A stereo camera looks past the gripper of a robot arm, and must return to the same place whenever the tool is refitted. The part is clamped between the arm's tool face and the gripper's coupler. The tool face is a spigot 63 mm across and 6 mm high on a shoulder of 77 mm, with four M6 screws on a 50 mm circle and a 6 mm dowel 25 mm from the axis, opposite the camera. The coupler's pilot, 31.45 mm across, passes through the middle. The camera is 124.5 x 30.5 mm, weighs 63 g, and sits on an 8 mm holder with two M3 screws 70 mm apart. Its USB plug needs a 16 mm hole. Beside the camera the gripper reaches 43 mm from the axis. The clamped joint carries 5 kg. Humid air; five a year.

The camera's aim depends on how the bracket is centred, so it grips the tool face's spigot. A collar bored 63.1 mm reaches 5 mm down the 6 mm spigot. The plate therefore seats on the face, and the collar never touches the shoulder. The dowel, in a 6.1 mm hole, sets the angle.

Plate and collar are one piece of 6061-T6. A 10 mm blank is cut by laser, then the collar's bore is milled out and the arm is milled down to 5 mm. Tumbling and black anodising follow; black also keeps glare away from the lenses.

The middle is open to 32 mm for the coupler's pilot, and the four M6 holes are 6.6 mm. Clamped flat, the plate passes the tool's load on in compression.

The camera's middle sits 61 mm from the axis, so its lower edge at 45.75 mm clears the gripper. A neck 30 mm wide with 5 mm fillets leads to a head 90 mm long, which carries both M3 holes and the hole for the plug.

The part in CadQuery (millimetres):

```python
"""Camera bracket. Its collar centres on the tool face's spigot."""

import cadquery as cq

grommet_d = 16  # the holes that cables pass
spigot_play = 0.05
iso_circle = 50
face_d = 63
iso_pilot_d = 31.5
iso_dowel = 6
bracket_t, bracket_d, bracket_neck, bracket_collar, bracket_step_x, camera_height = 5, 78, 30, 5, 42, 61
camera_size = (30.5, 124.5, 17)
camera_screws = 70
clearance = {3: 3.4, 4: 4.5, 5: 5.5, 6: 6.6, 8: 9, 10: 11}

bracket_screw_holes = [(camera_height, s * camera_screws / 2) for s in (-1, 1)]
bracket_way = (camera_height, 0)  # the USB plug passes it


def bracket_blank():
    height = bracket_collar + bracket_t
    base = cq.Workplane("XY", origin=(0, 0, -bracket_collar))
    neck = base.center(camera_height / 2, 0).rect(camera_height, bracket_neck).extrude(height)
    plate = (
        base.center(camera_height, 0)
        .rect(camera_size[0], camera_screws + 20)
        .extrude(height)
        .edges("|Z")
        .fillet(4)
    )
    return (
        base.circle(bracket_d / 2)
        .extrude(height)
        .union(neck)
        .union(plate)
        .edges("|Z")
        .filter(lambda e: abs(abs(e.Center().y) - bracket_neck / 2) < 0.01)
        .fillet(5)
    )


spigot = cq.Workplane("XY").circle(face_d / 2 + spigot_play).extrude(-bracket_collar)
step = (
    cq.Workplane("XY")
    .center(bracket_step_x + camera_height / 2, 0)
    .rect(camera_height, 2 * camera_screws)
    .extrude(-bracket_collar)
)

bracket = (
    bracket_blank()
    .cut(spigot)
    .cut(step)
    .faces(">Z")
    .workplane(origin=(0, 0, bracket_t))
    .pushPoints([(0, 0)])
    .hole(iso_pilot_d + 0.5)
    .pushPoints([bracket_way])
    .hole(grommet_d)
    .polarArray(iso_circle / 2, 45, 360, 4)
    .hole(clearance[6])
    .pushPoints([(-iso_circle / 2, 0)])
    .hole(iso_dowel + 0.1)
    .pushPoints(bracket_screw_holes)
    .hole(clearance[3])
)

result = bracket
```
